Design the shaft that joins motor and propeller in an ROV's direct-drive thruster, 180 a year. Take the front bearing's seaward face as zero and count toward the motor, in mm. The propeller's hub, 30 long with a 7.2 bore and a cross slot for a 3 mm drive pin at -23, lies from -50 to -20; two 8 mm lip seals run from -16 to -4; a 608 bearing (bore 7.992 to 8) lies from 0 to 7 and must locate the shaft both ways; a magnet rotor with a 10 mm bore lies from 19 to 72; a 698 bearing, bore 8, from 84 to 90. The 608 is fitted from the propeller's end. Torque is 1.1 N m at 3,500 rpm, 1.6 at peak, and reverses; thrust is 115 N inward or 76 N outward, and 30 bar of sea water adds 151 N inward.

Nearly a third of this shaft runs in sea water, so it is 316 stainless steel, turned and then ground on its journals. 316 is too soft for seal lips, so the track is hard-chromed. It is ground to 7.91 mm and plated 0.03 a side to 7.97, which lets the 608 slide over it.

Diameters step up from both ends to a 12 mm collar. The 608 stops against the collar and is held by a circlip in a 7.6 mm groove. The rotor, glued on a 9.97 mm seat, stops on the collar's other side.

The propeller's seat is 7 mm, so the seals pass clear of the pin hole during assembly. The nut's washer stops on the step from there to the M5 thread. The pin hole is the weak section in torsion: 1,600 N mm over about 43 mm³ gives 37 MPa. Even three times that at the hole's edge stays below the steel's yield of about 200.

CAD program (build123d, mm):

```python
"""Shaft. Z runs toward the motor; the brief's zero, the front bearing's seaward face, is at z = 64."""

from build123d import *

LEAD = 0.5  # lead-in chamfer
HUB_Z = (14, 44)
PIN_Z = 41
PIN_D = 3
STACK_Z = (83, 136)
ROTOR_BORE = 10
FRONT_BEARING, FRONT_BEARING_Z = (8, 12.5, 22, 7), 64  # 608: bore, inner ring, outside, width; thrust and 30 bar put 266 N on it, a fifth of its static rating
REAR_BEARING, REAR_BEARING_Z = (8, 11.5, 19, 6), 148  # 698
SHAFT_CLIP = (7.6, 0.9, 0.8, 1.5, 3.2)  # DIN 471 8: groove and its width; the ring's thickness, width and lugs
SEAL_TRACK, CHROME = 7.97, 0.03  # the track over its chrome, within 0.01, which the 608's bore of 7.992 to 8 passes; the steel is ground under size
SHAFT_D, COLLAR_D, SHAFT_Z, PROP_M, THREAD_ROOT = 8, 12, 4, 5, 3.8
PROP_SEAT = 7  # the seals' lips pass clear of the pin's hole, and the nut's washer stops on this step at 2 N m


def half_section(points):
    """(diameter, z) corners as a face to revolve about Z."""
    with BuildSketch(Plane.XZ) as half:
        Polygon(*[(d / 2, z) for d, z in points], align=None)
    return half.sketch


FRONT_SHOULDER, SHAFT_END = FRONT_BEARING_Z + FRONT_BEARING[3], REAR_BEARING_Z + REAR_BEARING[3]


def groove(inner, outer, a, b):
    """Cuts a groove about Z between two diameters, from a to b."""
    revolve(half_section([(inner, a), (outer, a), (outer, b), (inner, b)]), Axis.Z, mode=Mode.SUBTRACT)


SHAFT_CLIP_Z = (FRONT_BEARING_Z - SHAFT_CLIP[1], FRONT_BEARING_Z)
JOURNAL, TRACK_CORE, ROTOR_SEAT = SHAFT_D + 0.006, SEAL_TRACK - 2 * CHROME, ROTOR_BORE - 0.03
THREAD_END, TRACK_Z = HUB_Z[0], (HUB_Z[1] + 2.5, FRONT_BEARING_Z - 2.5)
SHAFT_FRONT = [(THREAD_ROOT, SHAFT_Z), (PROP_M, SHAFT_Z + 0.6), (PROP_M, THREAD_END), (PROP_SEAT - 0.3, THREAD_END), (PROP_SEAT, THREAD_END + 0.3),
               (PROP_SEAT, HUB_Z[1] + 0.5), (TRACK_CORE, TRACK_Z[0]), (TRACK_CORE, TRACK_Z[1]), (JOURNAL, TRACK_Z[1] + 0.5), (JOURNAL, FRONT_SHOULDER),
               (COLLAR_D, FRONT_SHOULDER), (COLLAR_D, STACK_Z[0])]
SHAFT_REAR = [(JOURNAL - 2 * LEAD, SHAFT_END), (JOURNAL, SHAFT_END - LEAD), (JOURNAL, REAR_BEARING_Z), (ROTOR_SEAT - 0.6, REAR_BEARING_Z),
              (ROTOR_SEAT, REAR_BEARING_Z - 0.3), (ROTOR_SEAT, STACK_Z[0]), (COLLAR_D, STACK_Z[0])]

with BuildPart() as shaft:
    revolve(half_section([(0, SHAFT_Z)] + SHAFT_FRONT + SHAFT_REAR[-2::-1] + [(0, SHAFT_END)]), Axis.Z)
    groove(THREAD_ROOT, COLLAR_D, THREAD_END - 2, THREAD_END)
    groove(SHAFT_CLIP[0], COLLAR_D, *SHAFT_CLIP_Z)
    with Locations((0, 0, PIN_Z)):
        Cylinder(PIN_D / 2, COLLAR_D, rotation=(90, 0, 0), mode=Mode.SUBTRACT)

result = shaft.part
```
